The stepper motor of a robot's beam sits inside the beam, and a technician takes it out through a window in the rear wall. Design the hatch for that window: 400 a year.

Datum: the beam's middle on its rear face, x to the right seen from the front, z up.

- Window: from x 226 to the beam's end at x 325, z −21 to 40. A column stands against that end, flush with the rear face.
- Beam: rear wall 4 mm thick, z −50 to 50. M3 threads at (217, 32), (217, −27) and (317, −27).
- Motor: 57 mm square with 9.75 mm notches in its corners, centred at (275, 10). Its back ends 1.7 mm inside the rear face.

The motor runs warm and needs air. Fingers must stay out. The hatch comes off with one hand tool.

With the motor's back only 1.7 mm inside the face, nothing may reach inward, so the hatch is a flat sheet lying on the outside. It is laser-cut from 1.52 mm 5052 and needs no further machining.

It measures 114 × 82 mm. That laps the wall by 16 mm on the left, 13 mm below and 8 mm above the window. On the right it stops 1 mm short of the column, which leaves a slit too narrow for a finger. As it lies outside the flush faces, it can be fitted after the beam is in place.

Three screws hold it. A fourth, level with the upper left one, would fall in the open window.

Five slots of 84 × 4 mm are centred on the motor for its heat. The motor's back stands 1.7 mm behind them and covers their middles, so they pass it by 13.5 mm on each side. There and over its notched corners they open about 630 mm² straight into the beam. Slots of 60 mm would open only about 150 mm² that way. Otherwise air from inside the beam would reach them only through the gap round the motor's edge, at most 4 × 57 × 1.7, about 390 mm². That would make 540 mm² at best. At 4 mm the slots keep fingers out.

CAD program (CadQuery, mm):

```python
"""Motor hatch. The origin is on the beam's front face, with y to the rear: the rear face, the brief's datum, is at y = 110."""

import cadquery as cq

CLEAR = {3: 3.4, 4: 4.5, 5: 5.5, 6: 6.6, 8: 9}
GA16 = 1.52

COLUMN_DEEP = 110
X_DRIVE = 275
HATCH = (210, 324, -34, 48)
HATCH_SCREWS = [(217, 32), (217, -27), (317, -27)]

x0, x1, z0, z1 = HATCH
rear = cq.Workplane("XZ", origin=(0, COLUMN_DEEP + GA16, 0))

result = (
    rear.center((x0 + x1) / 2, (z0 + z1) / 2)
    .rect(x1 - x0, z1 - z0)
    .extrude(GA16)
    .edges("|Y")
    .fillet(3)
)

# they pass the motor, whose back covers their middles
slots = (
    rear.pushPoints([(X_DRIVE, z) for z in range(-10, 31, 10)])
    .slot2D(84, 4)
    .extrude(GA16)
)
screws = rear.pushPoints(HATCH_SCREWS).circle(CLEAR[3] / 2).extrude(GA16)

result = result.cut(slots).cut(screws)
```
